Under the skin of a soft robot fingertip, this small part gathers a touch from anywhere on the pad and presses it onto one point of a light guide. Datum: centre of the fingertip's base, z outward, palm at +y.
- Fingertip: 18 mm wide, 13 mm tall, its end rounded at 8.8 mm from the back and at 8.5 mm on the palm corner. Soft skin must cover the part.
- Guide: soft, 3 × 3 mm, crossing along x through y 2.2, z 6.4. One face looks 45° up toward the palm.
- Touches of up to about 2 N, with no dead travel.
- It must hold itself on the guide while the rubber is poured round both.
- 25 a year.

A touch can land anywhere on the pad, so the part is a rigid curved plate across nearly the whole finger. It is 16.3 mm wide, 1 mm thick, and curves from 10 to 80° above the palm direction. Its outer radius of 8.4 mm leaves at least about half a millimetre of skin.

From its middle a pad, 2 mm wide, reaches in to the guide and covers its 3 mm face, so the force lands on 6 mm². A hook on the tip's side runs past the guide and catches 1 mm under it. The room between pad and hook is 0.2 mm less than the guide, so the pad always presses a little into the rubber: there is no dead travel, and the part stays put during the pour.

I print it in rigid resin, hook up. It must be fully cured, or the silicone won't set against it.

The model, in CadQuery:

```python
"""Tip plate."""

import math
import cadquery as cq

DIGIT_D = 18
DIGIT_R = DIGIT_D / 2
TIP_H = 13  # the solid fingertip, which doesn't inflate
TIP_SIDE_R = 8.5
SKIN = 0.6  # silicone over the tip plate
GUIDE_W = 3
GUIDES = {"top": (4.3, -4.3, 45, 3.8), "middle": (6, 0.3, 0, 4), "bottom": (6.9, 6.9, 0, 4.2)}  # the finger's light guides: x and y of the right leg, turn, width of the end; "bottom" is the long one, which this part presses
TOUCH_ANGLE, TOUCH_BEND_R, TOUCH_LOOP_R = 45, 4, 5  # the long guide turns up into the tip
TIP_PLATE_T = 1
TIP_PLATE_ANGLES = (10, 80)
PAD_W = 2  # with the guide's width, the 2 x 3 pad
HOOK_T, HOOK_SQUEEZE = 1, 0.2  # the hook draws the pad this far into the cladding, so a touch has no dead travel


def touch_plane(y, z):
    """The plane of the long guide's loop, after a bend that starts at (y, z); its normal points at the tip plate."""
    a = math.radians(TOUCH_ANGLE)
    origin = (0, y - TOUCH_BEND_R + TOUCH_BEND_R * math.cos(a), z + TOUCH_BEND_R * math.sin(a))
    return cq.Plane(origin=origin, xDir=(-1, 0, 0), normal=(0, math.cos(a), math.sin(a)))


def make_tip_plate():
    """A curved plate under the skin; its pad bears on the long guide's loop, and a hook holds it there while the tip is cast."""
    radius, centre = DIGIT_R - SKIN, cq.Vector(0, 0, TIP_H - DIGIT_R)
    start, end = TIP_PLATE_ANGLES
    middle = (start + end) / 2
    loop = touch_plane(GUIDES["bottom"][1], 0)
    crossing = cq.Plane(origin=loop.toWorldCoords((0, TOUCH_LOOP_R, 0)), xDir=loop.yDir, normal=(-1, 0, 0))
    half, pad = GUIDE_W / 2, GUIDE_W / 2 - HOOK_SQUEEZE
    top = radius - TIP_PLATE_T / 2 - (crossing.origin - centre).dot(loop.zDir)

    def polar(r, angle):
        return r * math.cos(math.radians(angle)), r * math.sin(math.radians(angle))

    inner = radius - TIP_PLATE_T
    plate = (
        cq.Workplane("YZ", origin=centre)
        .moveTo(*polar(radius, start))
        .threePointArc(polar(radius, middle), polar(radius, end))
        .lineTo(*polar(inner, end))
        .threePointArc(polar(inner, middle), polar(inner, start))
        .close()
        .extrude(DIGIT_R, both=True)
    )
    outline = cq.Workplane("XZ", origin=centre).circle(TIP_SIDE_R - TIP_PLATE_T / 4).extrude(DIGIT_D, both=True)
    hook = (
        cq.Workplane(crossing)
        .polyline([(-half, pad), (half, pad), (half, -half), (half - HOOK_T, -half), (half - HOOK_T, -half - HOOK_T), (half + HOOK_T, -half - HOOK_T),
                   (half + HOOK_T, top), (-half, top)])
        .close()
        .extrude(PAD_W / 2, both=True)
    )
    return plate.intersect(outline).union(hook)


result = make_tip_plate()
```
